This part closes a welding cart from above, carries a 25 kg wire feeder, and gives the user something to pull the cart by (150 N). Datum: cart's middle, front edge, ground; x right, y back, z up.

It starts on the deck at y 243, z 615, must be at z 688 from y 312, and ends at y 900. The side walls are 620 apart outside.

To fit on the sloping front (x, distance up the slope):
- M12 hose elbows at (-260, 36) and (-205, 36)
- M20 glands at (8, 30) and (-118, 74)
- a meter with a 167.6 × 59.6 body at (120, 50)

To fit on the level part (x, y):
- M6 feeder feet at (-273 and -115, 458 and 758)
- an M12 elbow at (-262, 850)
- an M25 gland at (-126, 830)
- a 22 mm stop button at (250, 760)

Spatter and knocks; 300 needed yearly.

Slope, shelf and handhold can be one sheet: 3 mm S235, laser cut with all its openings and bent twice. The slope folds down at about 47° and a back board folds up to z 783. The two folds stiffen the shelf across its width, where the feeder stands, and leave no seam for dust or water on top. Inside bend radii equal the thickness.

The back board has a 130 × 30 slot for the hand, with a 20 mm strip above it. A pull of 150 N spread over the slot gives 150 × 130 / 12 / 30 mm³ = 54 MPa in that strip, well under the steel's 235.

Holes have 0.2 to 0.6 mm of play on their threads. Cut edges are broken 0.3 mm, also round the hand slot. Only the lower edge stays square, because it stands on the deck and is welded there. The upper corners are rounded to 8 mm.

The model, in CadQuery:

```python
"""Top."""

import math
import cadquery as cq

CLEAR = {2.5: 2.9, 3: 3.4, 4: 4.5, 5: 5.5, 6: 6.6, 8: 9}
CART_WIDE = 620
CART_LONG = 900
DECK_Z = 615
TOP_Z = 688
TOP_THICK = 3
BACK_Z = 783
STEP_Y = 243
TOP_Y = 312
BACK_CORNER = 8
EDGE_BREAK = 0.3  # the cut edges of the cart's outer sheets are brushed off so far on both sides, before bending, welding and coating
HALF = CART_WIDE / 2
SLOPE = math.degrees(math.atan2(TOP_Z - DECK_Z, TOP_Y - STEP_Y))
FITTINGS = [(-260, 36), (-205, 36)]
FITTING_HOLE = 12.2
GLAND_PLAY = 0.2
GLANDS = [(8, 30), (-118, 74)]  # M20, on the slope
SHELF_GLAND, SHELF_FITTING = (-126, 830), (-262, 850)  # behind the feeder: M25 for the welding lead, and the gas's elbow
DISPLAY_AT = (120, 50)
DISPLAY_CUT = (168, 60)
PANEL_HOLE = 22.3
HAND_SLOT, HAND_SLOT_Z = (130, 30), 748
STOP_AT = (250, 760)  # stop button on the shelf
FEEDER_AT = (-194, 432)
FEEDER_WIDE = 188


def polar(r, angle):
    return r * math.cos(math.radians(angle)), r * math.sin(math.radians(angle))


def bent(points, thick):
    """Section of a bent sheet. One face runs through the points, the metal lies to their left, and each bend has an inside radius of one thickness."""
    spots = [cq.Vector(*p) for p in points]
    ways = [(b - a).normalized() for a, b in zip(spots, spots[1:])]
    normals = [cq.Vector(-w.y, w.x) for w in (ways[0], *ways, ways[-1])]
    back = [p + (m + n) * (thick / (1 + m.dot(n))) for p, m, n in zip(spots, normals, normals[1:])]
    sheet = cq.Sketch().polygon([*spots, *back[::-1], spots[0]])
    for p, q, a, b in zip(spots[1:], back[1:], ways, ways[1:]):
        for corner, radius in zip((q, p) if a.cross(b).z > 0 else (p, q), (thick, 2 * thick)):
            sheet.reset().vertices(cq.selectors.NearestToPointSelector(corner.toTuple())).fillet(radius)
    return sheet.reset()


ON_SLOPE = cq.Plane(  # across, up the slope, outward
    origin=(0, STEP_Y, DECK_Z),
    xDir=(1, 0, 0),
    normal=(0, -math.sin(math.radians(SLOPE)), math.cos(math.radians(SLOPE))),
)


def corners(wide, long, middle=(0, 0)):
    return [(middle[0] + x * wide / 2, middle[1] + y * long / 2) for x in (-1, 1) for y in (-1, 1)]


FEEDER_FEET = corners(FEEDER_WIDE - 30, 300, (0, 176))
FEEDER_HOLES = [(FEEDER_AT[0] + x, FEEDER_AT[1] + y) for x, y in FEEDER_FEET]


def cut_edges(sheet, thick):
    """All edges of a sheet but those across its thickness and along its bends."""
    smooth = sheet.faces("%CYLINDER").edges("%LINE").vals()
    return [
        edge
        for edge in sheet.edges().vals()
        if abs(edge.Length() - thick) > 0.001 and not any(edge.isSame(other) for other in smooth)
    ]


SLOPE_START = TOP_THICK / math.tan(math.radians(SLOPE))  # its lower edge stands on the deck
TOP = [
    (CART_LONG - TOP_THICK, BACK_Z),
    (CART_LONG - TOP_THICK, TOP_Z),
    (TOP_Y, TOP_Z),
    (STEP_Y + polar(SLOPE_START, SLOPE)[0], DECK_Z + polar(SLOPE_START, SLOPE)[1]),
]


def make_top():
    """Slope, shelf and back board, standing as in the cart."""
    top = (
        cq.Workplane("YZ", origin=(-HALF, 0, 0))
        .placeSketch(bent(TOP, TOP_THICK))
        .extrude(CART_WIDE)
        .faces(">Z")
        .edges("|Y")
        .fillet(BACK_CORNER)
    )
    top = (
        top.copyWorkplane(cq.Workplane(ON_SLOPE))
        .pushPoints(FITTINGS)
        .hole(FITTING_HOLE)
        .pushPoints(GLANDS)
        .hole(20 + GLAND_PLAY)
        .pushPoints([DISPLAY_AT])
        .rect(*DISPLAY_CUT)
        .cutBlind(-TOP_THICK)
    )
    top = (
        top.copyWorkplane(cq.Workplane("XY", origin=(0, 0, TOP_Z)))
        .pushPoints([SHELF_FITTING])
        .hole(FITTING_HOLE)
        .pushPoints([STOP_AT])
        .hole(PANEL_HOLE)
        .pushPoints([SHELF_GLAND])
        .hole(25 + GLAND_PLAY)
        .pushPoints(FEEDER_HOLES)
        .hole(CLEAR[6])
    )
    top = (
        top.copyWorkplane(cq.Workplane("XZ", origin=(0, CART_LONG, HAND_SLOT_Z)))
        .slot2D(*HAND_SLOT)
        .cutBlind(TOP_THICK)
    )
    seam = top.edges("<Z").val()  # it stands on the deck and is welded there
    return top.newObject([edge for edge in cut_edges(top, TOP_THICK) if not edge.isSame(seam)]).chamfer(EDGE_BREAK)


result = make_top()
```
